Link for the thumb of a hand exoskeleton. It swings about the thumb's axis, is pushed by a coupler at one end and carries the thumb's post at the other. Distances are from the thumb's axis, along the link.

- At 0: a shaft with an 8.03 mm seat, which must turn with the link.
- At 26 mm on one side: a flanged acetal bush, 8.04 mm outside, pressed in, for the coupler's pin.
- At 18 mm on the other side: a screw of 7 mm with two flats 5.2 mm apart, facing the link's sides. It must not turn while its nut is tightened. A 12 mm post is clamped underneath, a 10 mm washer on top.
- Height from the spacer below to the coupler above: 5.1 mm, including the bush's 1 mm flange.
- Load: 70 N on the thumb, 37 mm below the link's underside. It makes up to 4.2 N m about the axis.
- Swing 52 degrees. 20 a year.

All three joints lie on one line, so a straight flat bar will do: 13 mm wide, 4 mm thick, laser-cut from 6061 plate. Four millimetres and the bush's flange fit under the coupler with 0.1 mm to spare.

The thumb's load hangs 39 mm below the bar's middle and bends it flatwise with up to 2,730 N mm. The weakest place is the shaft's hole, where 5 mm of width is left. Without any help from the pressed shaft it sees 205 MPa, and the 4.2 N m add up to 49 MPa edgewise, against about 275 at yield. The bar therefore stays solid from the shaft to the post.

On the coupler's side the load is mostly edgewise, so a pocket 3.2 mm deep leaves a 0.8 mm floor and 1.8 mm side walls there. Both 8 mm seats are reamed in one jig, which fixes the 26 mm between them. The post screw's hole is broached to 5.3 x 7.1 mm, and its sides hold the flats.

CAD program (CadQuery, mm):

```python
"""Rocker, which swings about the thumb axis. Its oblong hole keeps the post screw from turning."""

import cadquery as cq

POCKET_R = 3
MR148 = (8, 14, 4, 9.8, 12.5)
ROCKER = 26
LINK_T = 4
LINK_W = 13
BUSH_D = 8
POST_REACH, ROCKER_END = 18, 27
ROCKER_POCKET, ROCKER_POCKET_DEPTH = (-4.7, -20, 4.7, -6), 3.2
BOLT_D = 7
BOLT_FLATS = 5.2
KEYHOLE = (BOLT_FLATS + 0.1, BOLT_D + 0.1)


def pocket(x0, y0, x1, y1, depth, corner=POCKET_R):
    radius = min(corner, min(x1 - x0, y1 - y0) / 2 - 0.5)
    return (
        cq.Workplane("XY")
        .box(x1 - x0, y1 - y0, depth, centered=False)
        .edges("|Z")
        .fillet(radius)
        .translate((x0, y0, 0))
    )


rocker = (
    cq.Workplane("XY")
    .box(LINK_W, ROCKER_END + ROCKER + LINK_W / 2, LINK_T, centered=(True, False, False))
    .translate((0, -ROCKER - LINK_W / 2, 0))
    .edges("|Z and <Y")
    .fillet(4)
    .edges("|Z and >Y")
    .fillet(3)
    .cut(pocket(*ROCKER_POCKET, ROCKER_POCKET_DEPTH))
    .copyWorkplane(cq.Workplane("XY", origin=(0, 0, LINK_T)))
    .pushPoints([(0, 0)])
    .hole(MR148[0])
    .pushPoints([(0, -ROCKER)])
    .hole(BUSH_D)
    .pushPoints([(0, POST_REACH)])
    .rect(*KEYHOLE)
    .cutThruAll()
)

result = rocker
```
